Fifty-four identical links, hinged by steel pins, form each of the two tracks of an indoor robot. Measure across from the track's middle.

- Pitch from pin to pin: 10 mm under pull.
- Pin: 1.5 mm shank, 33.5 mm long. It is knurled to 1.65 mm for 2.5 mm under a 2.8 × 0.8 mm head that seats at 17 mm. The link must grip the knurl and let the next link turn.
- Drive: two toothed discs, 2 mm thick, at ±9.5 mm, with round seats of 2.05 mm radius for the hinge.
- Wheels: 43 mm across, each of two 2 mm discs with 12 mm between them. They must keep the track from wandering off.
- Hinges bend 24° inward.
- Pull up to 19 N. Dry floors, no lubrication, some grip.
- 108,000 a year.

This number of small, detailed parts belongs in a mould. Acetal slides dry on steel and is tough enough for hinges.

Three knuckles at one end turn on the pin in 1.7 mm bores. Four at the other end hold it in 1.56 mm bores, where only the knurl bites. Pull takes up 0.1 mm of play, so the bores lie 9.9 mm apart to give a pitch of 10.

The knuckles have 1.9 mm radius to fit the drive's seats. Two of the turning ones cross the 3 mm tooth holes, and the teeth push on them.

Two horns, 4.5 mm tall, run between the wheel discs with 0.4 mm a side and lean inward for an easy entry. A cleat over the hinge gives grip. The end pads leave a slit for the pin's head.

The mould parts on the plane of the pins, and a slide from each side cores the bores.

The model, in FreeCAD:

```python
"""Track link. The bores lie along Y at X = 0 and X = BORE_PITCH; +Z is the tread."""

import FreeCAD as App
import Part
from FreeCAD import Vector

PITCH = 10  # from pin to pin in a pulled track
TRACK_W = 40
ROW_Y = 9.5  # tooth holes and sprocket discs, each side of the track's middle
TOOTH_HOLE_W = 3
KNUCKLE_R = 1.9
LINK_GAP = 0.2
LEADING_KNUCKLES = [(-13, -6), (-1.8, 1.8), (6, 13)]  # from and to across the link; they turn on the pin
HINGE_HALF = 17  # the trailing knuckles fill the rest of the hinge line, and hold the pin
SHOE_TOP = 0.2
EDGE_PAD = (6.7, 2)  # along and across: the ends of a shoe widen, and leave a slit for the pin's head
CLEAT_W = 2.2
CLEAT_TOP = 3.1
CLEAT_R = 0.5
RIB_W = 0.9
RIB_TOP = 1.6
RIB_YS = (2.3, ROW_Y - (TOOTH_HOLE_W + RIB_W) / 2, ROW_Y + (TOOTH_HOLE_W + RIB_W) / 2, 16.5)
HORN_GAP = 0.4  # to each disc of a wheel
HORN_ROOT = (4.4, 1.6)
HORN_TIP = (1.8, 0.9)
HORN_LEAN = 0.25  # of the tip toward the middle: the lead-in between the discs
HORN_H = 4.5
PIN_D = 1.5
PIN_FREE = 1.7  # bore of the leading knuckles
PIN_SNUG = 1.56  # bore of the trailing knuckles: the shank slides through them
PIN_MOUTH = 0.3
HINGE_PLAY = (PIN_FREE - PIN_D) / 2  # a pull draws the pin against the wall of the leading bore
BORE_PITCH = PITCH - HINGE_PLAY  # so the bores of a link lie closer than the pins
WHEEL_PILLAR_L = 12  # the rims stand inside the rows of tooth holes, and roll on the solid lanes beside the horns
HORN_Y = (WHEEL_PILLAR_L - HORN_ROOT[1]) / 2 - HORN_GAP


def both_sides(x, y):
    return [(x, y), (x, -y)]


def trailing_knuckles():
    ends = [-HINGE_HALF, *[y + s * LINK_GAP for span in LEADING_KNUCKLES for y, s in zip(span, (-1, 1))], HINGE_HALF]
    return list(zip(ends[::2], ends[1::2]))


def block(length, width, height, x, y, z):
    """Box centred on x and y, standing on z."""
    return Part.makeBox(length, width, height, Vector(x - length / 2, y - width / 2, z))


def rectangle(size, x, y, z):
    dx, dy = size[0] / 2, size[1] / 2
    return Part.makePolygon([
        Vector(x - dx, y - dy, z),
        Vector(x + dx, y - dy, z),
        Vector(x + dx, y + dy, z),
        Vector(x - dx, y + dy, z),
        Vector(x - dx, y - dy, z),
    ])


pin_holes = True

clear = KNUCKLE_R + LINK_GAP
shoe_l, shoe_t = BORE_PITCH - 2 * clear, KNUCKLE_R + SHOE_TOP

link = block(shoe_l, TRACK_W, shoe_t, BORE_PITCH / 2, 0, -KNUCKLE_R)
parts = []
for x, y in both_sides(BORE_PITCH / 2, (TRACK_W - EDGE_PAD[1]) / 2):
    parts.append(block(*EDGE_PAD, shoe_t, x, y, -KNUCKLE_R))
for rib_y in RIB_YS:
    for x, y in both_sides(BORE_PITCH / 2, rib_y):
        parts.append(block(shoe_l, RIB_W, RIB_TOP - SHOE_TOP, x, y, SHOE_TOP))
for x, toward, knuckles in ((0, 1, LEADING_KNUCKLES), (BORE_PITCH, -1, trailing_knuckles())):
    for a, b in knuckles:
        parts.append(block(clear, b - a, shoe_t, x + toward * clear / 2, (a + b) / 2, -KNUCKLE_R))
link = link.multiFuse(parts).removeSplitter()

for x, y in both_sides(BORE_PITCH / 2, ROW_Y):
    link = link.cut(block(BORE_PITCH, TOOTH_HOLE_W, BORE_PITCH, x, y, -BORE_PITCH / 2))

# Each knuckle is turned to bury its seam: under the cleat, or in the shoe
parts = []
for x, knuckles, turn in ((0, LEADING_KNUCKLES, -90), (BORE_PITCH, trailing_knuckles(), 180)):
    for a, b in knuckles:
        knuckle = Part.makeCylinder(KNUCKLE_R, b - a, Vector(x, a, 0), Vector(0, 1, 0))
        parts.append(knuckle.rotated(Vector(x, 0, 0), Vector(0, 1, 0), turn))

# The cleat stands on the leading knuckles and bridges those of the link before
for a, b in LEADING_KNUCKLES:
    parts.append(block(CLEAT_W, b - a, clear, 0, (a + b) / 2, 0))
cleat = block(CLEAT_W, 2 * HINGE_HALF, CLEAT_TOP - clear, 0, 0, clear)
top_edges = [
    e for e in cleat.Edges
    if abs(e.CenterOfMass.z - CLEAT_TOP) < 1e-6 and abs(e.CenterOfMass.y) < 1e-6
]
parts.append(cleat.makeFillet(CLEAT_R, top_edges))
link = link.multiFuse(parts).removeSplitter()

# Guide horns run between the discs of the wheels
horns = []
for s in (-1, 1):
    sections = []
    for y, depth, size in ((HORN_Y, 0, HORN_ROOT), (HORN_Y - HORN_LEAN, HORN_H, HORN_TIP)):
        sections.append(rectangle(size, BORE_PITCH / 2, s * y, -KNUCKLE_R - depth))
    horns.append(Part.makeLoft(sections, True))
link = link.multiFuse(horns).removeSplitter()

if pin_holes:
    for x, bore in ((0, PIN_FREE), (BORE_PITCH, PIN_SNUG)):
        link = link.cut(Part.makeCylinder(bore / 2, TRACK_W, Vector(x, -TRACK_W / 2, 0), Vector(0, 1, 0)))
    mouths = [
        e for e in link.Edges
        if isinstance(e.Curve, Part.Circle)
        and abs(e.Curve.Radius - PIN_SNUG / 2) < 1e-6
        and abs(abs(e.Curve.Center.y) - HINGE_HALF) < 1e-6
    ]
    link = link.makeChamfer(PIN_MOUTH, mouths)

result = link
Part.show(result)
```
